A small brushed motor has to drive the first wheel of a servo's gear train: 48 teeth of module 0.3, shifted -0.4, its teeth thinned by 0.08 mm for the pair's whole backlash, 1.0 mm thick, at 8.55 mm centres. The motor's shaft is 1.5 mm in diameter, with a flat at 1.3 across over its last 2.0 mm. The pinion goes in with the motor, through a 5 mm hole, and there are 3.1 mm between the motor's boss and the roof above. It spins at up to 18,700 rpm in grease and passes on 12 mN m when the output jams. Design the pinion, for 20,000 servos a year.

Centres of 8.55 mm leave nine teeth. I shift them by +0.4 to thicken their roots, which makes the pinion 3.54 mm over the tips, well inside the 5 mm hole.

The load is small: 12 mN m at a 1.35 mm radius is 9 N, or about 100 MPa over the wheel's 1.0 mm face. Brass C360 bears that, cuts quickly and needs no hardening. It is turned from bar, broached and hobbed.

The roots are 2.19 mm across and the bore is 1.53, so only 0.33 mm of wall remains. A press fit would stretch it and spoil the teeth. The bore therefore has 0.03 mm of play for retaining compound, and a flat of its own, so the shaft's flat drives and the compound only holds the pinion in place.

It is 2.0 mm long, as long as the shaft's flat. That is twice the wheel's face, so the mesh stays full when the heights vary.

CAD program (FreeCAD, mm):

```python
"""Motor pinion."""

import math

import FreeCAD as App
import Part
from FreeCAD import Vector


class Gear:
    def __init__(self, module, teeth, shift, backlash):
        self.module = module
        self.teeth = teeth
        self.shift = shift
        self.backlash = backlash


MOTOR_PINION = Gear(0.3, 9, 0.4, 0)
PRESSURE_ANGLE, TIP_STOCK = 20, 0.02
TOOTH_CHAMFER = 0.1


def tip_d(gear):
    return gear.module * (gear.teeth + 2 + 2 * gear.shift)


def root_d(gear):
    return gear.module * (gear.teeth - 2.5 + 2 * gear.shift)


MOTOR_PINION_L = 2.0
MOTOR_PINION_PLAY = 0.03
MOTOR_SHAFT_D = 1.5
MOTOR_FLAT = 1.3


def polar(radius, degrees):
    return Vector(radius * math.cos(math.radians(degrees)), radius * math.sin(math.radians(degrees)), 0)


def turned(profile):
    """A solid of revolution about z from (radius, z) corners."""
    # drawn on -x, so that the seam falls in a tooth gap
    points = [Vector(-r, 0, z) for r, z in profile]
    face = Part.Face(Part.makePolygon(points + points[:1]))
    return face.revolve(Vector(0, 0, 0), Vector(0, 0, 1), 360)


def half_tooth(gear, radius):
    """Half the angle that a tooth spans at this radius, in degrees."""
    involute = lambda a: math.tan(a) - a
    pitch_r, alpha = gear.module * gear.teeth / 2, math.radians(PRESSURE_ANGLE)
    thickness = gear.module * (math.pi / 2 + 2 * gear.shift * math.tan(alpha)) - gear.backlash
    base_r = pitch_r * math.cos(alpha)
    return math.degrees(thickness / (2 * pitch_r) + involute(alpha) - involute(math.acos(min(base_r / radius, 1))))


def toothed(gear, outside):
    """The outline of a spur gear, with a tooth on +x."""
    root_r, tip_r, pitch = root_d(gear) / 2, outside / 2, 360 / gear.teeth
    start_r = max(root_r, gear.module * gear.teeth / 2 * math.cos(math.radians(PRESSURE_ANGLE)))
    flank = [(r, half_tooth(gear, r)) for r in (start_r, (start_r + tip_r) / 2, tip_r)]
    foot, land = flank[0][1], flank[2][1]
    outline = []
    for k in range(gear.teeth):
        middle = k * pitch
        if start_r > root_r:
            outline.append(Part.LineSegment(polar(root_r, middle - foot), polar(start_r, middle - foot)))
        outline.append(Part.Arc(*[polar(r, middle - half) for r, half in flank]))
        outline.append(Part.Arc(polar(tip_r, middle - land), polar(tip_r, middle), polar(tip_r, middle + land)))
        outline.append(Part.Arc(*[polar(r, middle + half) for r, half in reversed(flank)]))
        if start_r > root_r:
            outline.append(Part.LineSegment(polar(start_r, middle + foot), polar(root_r, middle + foot)))
        outline.append(Part.Arc(polar(root_r, middle + foot), polar(root_r, middle + pitch / 2), polar(root_r, middle + pitch - foot)))
    return Part.Face(Part.Wire([curve.toShape() for curve in outline]))


def flatted(diameter, across, length):
    """A cylinder with one flat, on +x."""
    beyond = Part.makeBox(diameter, diameter, length, Vector(across - diameter / 2, -diameter / 2, 0))
    return Part.makeCylinder(diameter / 2, length).cut(beyond)


def pinion_profile(gear, length):
    """A pinion as turned."""
    r, c = tip_d(gear) / 2, TOOTH_CHAMFER
    return [(0, 0), (r, 0), (r, length - c), (r - c, length), (0, length)]


def pinion(gear, length):
    teeth = toothed(gear, outside=tip_d(gear) + TIP_STOCK).extrude(Vector(0, 0, length))
    return teeth.common(turned(pinion_profile(gear, length)))


def motor_pinion_bore():
    return flatted(MOTOR_SHAFT_D + MOTOR_PINION_PLAY, MOTOR_FLAT + MOTOR_PINION_PLAY, MOTOR_PINION_L)


result = pinion(MOTOR_PINION, MOTOR_PINION_L).cut(motor_pinion_bore())
Part.show(result)
```
